Small driving gear for the turning axis of a wafer arm. It is also the slipping member of that axis's overload clutch.

It meshes with an aluminium gear of 112 teeth, module 0.8, 20° pressure angle and 5 mm face, at 56 mm centre distance. It sits on a stainless steel stem of 7.96 mm diameter and is squeezed between two friction washers, 16 mm outside and 8.1 mm inside, with 180 N. In normal running it turns with the stem. In a collision it must slip on the stem at about 0.67 N·m without seizing.

Open running in clean, dry air; 200 a year.

The centre distance and the mating gear settle the teeth: 2 × 56 / 0.8 − 112 = 28. That makes a pitch diameter of 22.4 mm and a tip diameter of 24 mm.

Phosphor bronze suits both jobs. It can slide on the stainless stem when the clutch slips, and it runs against the aluminium gear. The blank is turned with an 8 mm bore, 0.04 mm over the stem, and then hobbed. Each tooth is thinned by 0.03 mm for backlash.

The face is 6 mm wide, so it can overlap the 5 mm gear by 0.5 mm on each side. Its ends are plain and flat inside the tooth roots, at 20.4 mm diameter, so the 16 mm washers bear right out to their edges. There is no hub, key or set screw, because the washers alone drive it.

At slip the tooth force is 0.67 / 0.0112 = 60 N, about 43 MPa at the root over the 5 mm of contact.

The part in build123d (millimetres):

```python
"""Pinion. Turns on the clutch hub, between two friction washers."""

import math
from build123d import *

LEAD_IN = 0.3
UP = (0, 0, 1)
MODULE, BACKLASH = 0.8, 0.03
PINION_TEETH = 28
PINION_W = 6
CLUTCH_STEM = 8


def polar(radius, angle, centre=(0, 0)):
    return centre[0] + radius * math.cos(math.radians(angle)), centre[1] + radius * math.sin(math.radians(angle))


def stepped(steps, bore=0):
    """The half section of a turned piece, from (diameter, from, to) along z. Ends and the bore's mouths are chamfered."""
    points = []
    for k, (d, z0, z1) in enumerate(steps):
        low, high = (k == 0, k == len(steps) - 1)
        points += [(d / 2 - LEAD_IN, z0), (d / 2, z0 + LEAD_IN)] if low else [(d / 2, z0)]
        points += [(d / 2, z1 - LEAD_IN), (d / 2 - LEAD_IN, z1)] if high else [(d / 2, z1)]
    z0, z1, r = steps[0][1], steps[-1][2], bore / 2
    points += [(r + LEAD_IN, z1), (r, z1 - LEAD_IN), (r, z0 + LEAD_IN), (r + LEAD_IN, z0)] if bore else [(0, z1), (0, z0)]
    return Face(Wire.make_polygon([(x, 0, z) for x, z in points]))


def tip(module, teeth):
    return module * (teeth + 2)


def gear_outline(module, teeth, backlash):
    """Involute teeth of 20 degrees, the first on +x."""
    pitch = module * teeth / 2
    base, top, root = pitch * math.cos(math.radians(20)), pitch + module, pitch - 1.25 * module
    start, blend = max(base, root + 0.25 * module), math.degrees(0.2 * module / root)
    involute = lambda r: math.tan(a := math.acos(base / r)) - a
    half = lambda r: math.degrees((math.pi * module / 2 - backlash) / (2 * pitch) + involute(pitch) - involute(r))
    edges, foot = [], half(start) + blend
    for k in range(teeth):
        a, b = 360 * k / teeth, 360 * (k + 1) / teeth
        for side in (-1, 1):
            edges.append(Edge.make_three_point_arc(*[polar(r, a + side * half(r)) for r in (start, pitch, top)]))
            edges.append(Edge.make_line(polar(root, a + side * foot), polar(start, a + side * half(start))))
        edges.append(Edge.make_three_point_arc(*[polar(top, a + side * half(top)) for side in (-1, 0, 1)]))
        edges.append(Edge.make_three_point_arc(polar(root, a + foot), polar(root, (a + b) / 2), polar(root, b - foot)))
    return Face(Wire(edges))


def cut_teeth(module, teeth, backlash, z0, z1):
    """Takes the gaps between the teeth out of a turned blank."""
    gaps = Face(Wire.make_circle(tip(module, teeth) / 2 + 1)) - gear_outline(module, teeth, backlash)
    extrude(Pos(0, 0, z0) * gaps, z1 - z0, dir=UP, mode=Mode.SUBTRACT)


PINION_STEPS = [(tip(MODULE, PINION_TEETH), 0, PINION_W)]

with BuildPart() as pinion:
    revolve(stepped(PINION_STEPS, CLUTCH_STEM), Axis.Z)
    cut_teeth(MODULE, PINION_TEETH, BACKLASH, 0, PINION_W)

result = pinion.part
```
